The robot's arm stands on a plate held 71 mm above a lower plate, with a scanning lidar between the two. Two flat legs support the rear of the upper plate. I need the two front supports.

With the lidar's axis as datum, they stand 42 mm to each side and 34 mm forward. An M4 screw reaches each end through its plate. The legs deal with twist and side loads. What is left is tipping: the arm's 70 N m peak, over the 71 mm between your supports and the legs, pulls or pushes each one with about 500 N.

The lidar looks past them, so every degree they hide counts. They are outdoors and in plain sight. 400 a year.

The lidar wants these as thin as possible, and the M4 thread sets how thin. An 8 mm round bar leaves 2 mm of metal around it. Seen from 54 mm away, it hides 8 / 54 rad, or about 8.5°.

Strength is not the limit. At the tapped ends 38 mm² remain, so 500 N makes 13 MPa, and a bar this short is nowhere near buckling.

Length is what needs care, because the posts and the legs carry one plate together. I saw 6061-T6 bar, then face both ends to 71 mm. Each end is tapped M4 for 11 mm and has a 0.3 mm chamfer. The two ends are the same, so a post cannot go in upside down. White paint suits the arm above and keeps the weather off.

The model, in build123d:

```python
"""Stand post, upright about its own axis, not the lidar's; z = 0 is its lower end."""

import math
from build123d import *

WALL = 3
ROOF_TOP = 702
MOUNT_TOP, STAND_Z = ROOF_TOP - WALL, 770
STAND_POST_D = 8
UP = (0, 0, 1)
DOWN = (0, 0, -1)
PITCH = {2: 0.4, 2.5: 0.45, 3: 0.5, 4: 0.7, 5: 0.8, 6: 1, 8: 1.25, 10: 1.5, 12: 1.75}


def outline(corners, plane=Plane.XY):
    """A face through corners (u, v) or (u, v, radius); a negative radius is a chamfer."""
    points, runs = [Vector(c[0], c[1]) for c in corners], []
    for k, corner in enumerate(corners):
        here, r = points[k], corner[2] if len(corner) > 2 else 0
        a, b = (points[k - 1] - here).normalized(), (points[(k + 1) % len(points)] - here).normalized()
        half = math.acos(max(-1, min(1, a.dot(b)))) / 2
        if r > 0:
            runs.append([here + a * (r / math.tan(half)), here + (a + b).normalized() * (r / math.sin(half) - r), here + b * (r / math.tan(half))])
        else:
            runs.append([here - a * r, here - b * r] if r else [here])
    edges = []
    for run, following in zip(runs, runs[1:] + runs[:1]):
        if len(run) > 1:
            edges.append(Edge.make_three_point_arc(*run) if len(run) == 3 else Edge.make_line(*run))
        if (following[0] - run[-1]).length > 1e-6:
            edges.append(Edge.make_line(run[-1], following[0]))
    return plane * Face(Wire(edges))


def turned(profile):
    """The body that a profile of (radius, z) corners sweeps about Z."""
    return Solid.revolve(outline(profile, Plane.XZ), 360, Axis.Z)


def plain(d, depth):
    return [(d / 2, 0), (d / 2, depth)]


def tapped(d, depth):
    """A blind thread, drilled three pitches deeper."""
    core = math.ceil((d - PITCH[d]) * 20 - 0.01) / 40
    return [*plain(d, depth), (core, depth), (core, depth + 3 * PITCH[d])]


def drill(points, way, profile):
    """Holes of a profile (radius, depth) from points along way, in the part being built."""
    tool = turned([(0, 0), *profile, (0, profile[-1][1])])
    add([Plane(point, z_dir=way) * tool for point in points], mode=Mode.SUBTRACT)


with BuildPart() as post:
    add(turned([(0, 0), (STAND_POST_D / 2, 0, -0.3), (STAND_POST_D / 2, STAND_Z - MOUNT_TOP, -0.3), (0, STAND_Z - MOUNT_TOP)]))
    drill([(0, 0, 0)], UP, tapped(4, 11))
    drill([(0, 0, STAND_Z - MOUNT_TOP)], DOWN, tapped(4, 11))

result = post.part
```
